This part is the floor of an open pocket on top of a floating robot, and closes the service opening to the electronics below. Datum: centre of the opening, top of the ledge around it.

- The pocket measures 99 x 69 mm inside.
- The opening is 62 x 33 mm. Its coaming is 66 x 37 mm outside, 2 mm high, with 4 mm corners.
- A rubber ring, 3 mm wide and 3 mm thick, lies round the coaming and must be squeezed by 20 to 25%.
- Eight M3 inserts sit flush in the ledge, with 5.5 mm brass flanges: at x = ±44 and y = ±29, and midway along each side.
- It carries 0.3 kg on a base of up to 65 x 40 mm.
- Pressure: 0.2 bar from inside, 1 m of chlorinated water from outside.
- The hull is air-tested through this part. A self-sealing countersunk M3 x 8 screw then shuts the port.
- Five a year.

Five a year rules out a mould, so I mill it from aluminium 6061-T6 and anodise it. At 97.6 x 67.6 mm it has 0.7 mm of play a side, which covers the painted print around it.

The plate is 7 mm thick. A rebate 2.3 mm deep underneath closes over coaming and ring: it squeezes the 3 mm rubber by 23% and clears the coaming by 0.3 mm. It runs 4.6 mm out from the coaming, so the rubber has room to spread. On top, a recess of 74 x 44 mm, 2 mm deep, locates the load. That leaves 2.7 mm in the middle. As a simple strip between screws 58 mm apart, under 0.2 bar, it sees 0.75 x 0.02 x 58² / 2.7² = 7 MPa.

The ring loads it more. Solid rubber of about 60 Shore A takes some 1 MPa at this squeeze, so 3 N per mm of ring, 9 mm inside the screws: 6 x 3 x 9 / 2.7² = 22 MPa. Sintered PA12 would be cheaper and lighter, but with its modulus of 1700 MPa that force would lift the strip at the ring by 3 x 9 x 23 x 9 / (1700 x 2.7³ / 12) = 2.0 mm, against 0.7 mm of squeeze. The two would settle at 0.7 / (1 + 2.0 / 0.7) = 0.18 mm, or 6%. The 7 mm rim helps, but not enough to count on 20%.

That is why the hatch is aluminium. With a modulus of 69000 MPa it lifts by only 2.0 x 1700 / 69000 = 0.05 mm, and the ring keeps 0.7 / (1 + 0.05 / 0.7) = 0.65 mm, or 22%. The 22 MPa is far below the alloy's yield of some 240 MPa. The hatch weighs 85 g, some 55 g more than in PA12.

The eight holes are 3.4 mm. The aluminium bears straight on the inserts' flanges and takes the screws' preload without sleeves. Screws and flanges lie outside the ring, in the wet, so they are greased to keep brass and steel from corroding the aluminium. It must be silicone grease: mineral grease swells a ring of EPDM. The test port has an M3 thread, tapped through a boss below, and a countersink above, where the plug seals. A screw in that thread also lifts the hatch.

The model, in CadQuery:

```python
"""Hatch, milled from aluminium 6061-T6 and anodised."""

import cadquery as cq

THREAD = {3: (0.5, 3.4, 4), 4: (0.7, 4.5, 5.6)}
PRINT_PLAY = 0.7  # a side, to the printed and painted pocket
POCKET = (105, 75)
POCKET_WALL = 3
OPENING = (62, 33)
COAMING = 2
REBATE_W, REBATE_DEPTH = 4.6, 2.3  # the hatch's rebate, from the coaming outward: 23% of squeeze
HATCH, HATCH_T, RECESS, RECESS_DEPTH = tuple(side - 2 * (POCKET_WALL + PRINT_PLAY) for side in POCKET), 7, (74, 44), 2
RECESS_Z = HATCH_T - RECESS_DEPTH
HATCH_SCREWS = [(x, y) for x in (-44, 0, 44) for y in (-29, 0, 29) if x or y]
TEST_PORT, TEST_BOSS_Z = (17, 5), -4  # its thread also lifts the hatch
SINK_D = 6


def round_coaming(out):
    """The outline of the lid's coaming, grown by out."""
    length, width = [side + 2 * (COAMING + out) for side in OPENING]
    return cq.Sketch().rect(length, width).vertices().fillet(2 * COAMING + out)


rebate = cq.Workplane("XY").placeSketch(round_coaming(REBATE_W)).extrude(REBATE_DEPTH)
recess = (
    cq.Workplane("XY", origin=(0, 0, RECESS_Z))
    .box(*RECESS, RECESS_DEPTH, centered=(True, True, False))
    .edges("|Z")
    .fillet(1)
)
test_boss = cq.Workplane("XY", origin=(*TEST_PORT, TEST_BOSS_Z)).circle(4.5).extrude(RECESS_Z - TEST_BOSS_Z)

hatch = (
    cq.Workplane("XY")
    .box(*HATCH, HATCH_T, centered=(True, True, False))
    .edges("|Z")
    .fillet(2)
    .faces(">Z")
    .workplane(origin=(0, 0, HATCH_T))
    .pushPoints(HATCH_SCREWS)
    .hole(THREAD[3][1])
    .cut(recess)
    .cut(rebate)  # it closes over gasket and coaming
    .union(test_boss)
    # the plug seals in its countersink, above the thread
    .copyWorkplane(cq.Workplane("XY", origin=(0, 0, RECESS_Z)))
    .pushPoints([TEST_PORT])
    .cskHole(3, SINK_D, 90, depth=RECESS_Z - TEST_BOSS_Z)  # M3
)

result = hatch
```
